The two folding blades of a drone's propeller turn on posts that stand up from a hub. The posts are 7.95 mm across and 42 mm apart, either side of the rotor's axis, each with an M4 thread in its top. We want their tops tied together, so that the blades' pull does not bend them at the foot.

Each blade pulls outward with up to 1,360 N; expect half of that at the post's top. The blade and its washers fill the post up to 1.5 mm below its end and must stay free to turn. The top washers are 16 mm across. Four M3 cap screws, with 5.5 mm heads, hold the hub to the motor. They sit 9.4 mm to each side of the line through the posts, 3.4 mm from the middle, and are tightened last, from above. 1,200 a year.

The pulls of the two blades oppose each other, so the tie is a flat bar in tension. It is milled from 7075-T6, 3 mm thick.

Each end has an 8 mm seat, 1.5 mm deep, that drops over the post's last 1.5 mm. The seat's floor lands on the post, so the M4 screw through the 4.5 mm hole clamps metal on metal and the blade stays free. The ends are 16 mm across, to cover the washers.

The waist is 5 mm wide: 680 N on 15 mm² is 45 MPa. Its edges are 2.5 mm from the centre line and the screw heads begin at 6.6 mm, so a hex key reaches all four with the bridge in place. Radii of 5 mm lead the waist into the ends, where a sharp corner would start a crack.

CAD program (build123d, mm):

```python
"""Propeller bridge."""

from functools import cache
from build123d import *

CLEAR = {2.5: 2.9, 3: 3.4, 4: 4.5}
PIVOT_R = 21
PIVOT_D = 8
BRIDGE_T, BRIDGE_SEAT, BRIDGE_WAIST, WASHER_SEAT_R = 3, 1.5, 5, 8  # the posts stand in the bridge, which takes half of the blades' pull
UP = (Align.CENTER, Align.CENTER, Align.MIN)


def holes(points, way, d, depth, mode=Mode.SUBTRACT):
    with Locations(*[Plane(p, z_dir=way) for p in points]):
        Cylinder(d / 2, depth, align=UP, mode=mode)


def at_z(points, z):
    return [(x, y, z) for x, y in points]


PIVOTS = [(PIVOT_R, 0), (-PIVOT_R, 0)]


@cache
def make_propeller_bridge():
    with BuildPart() as bridge:
        with BuildSketch():
            Rectangle(2 * PIVOT_R, BRIDGE_WAIST)
            with Locations(*PIVOTS):
                Circle(WASHER_SEAT_R)
        extrude(amount=BRIDGE_T)
        fillet(bridge.edges().filter_by(Axis.Z).filter_by(lambda e: abs(e.center().Y) > 2), 5)
        holes(at_z(PIVOTS, 0), (0, 0, 1), CLEAR[4], BRIDGE_T)
        holes(at_z(PIVOTS, 0), (0, 0, 1), PIVOT_D, BRIDGE_SEAT)
    return bridge.part


result = make_propeller_bridge()
```
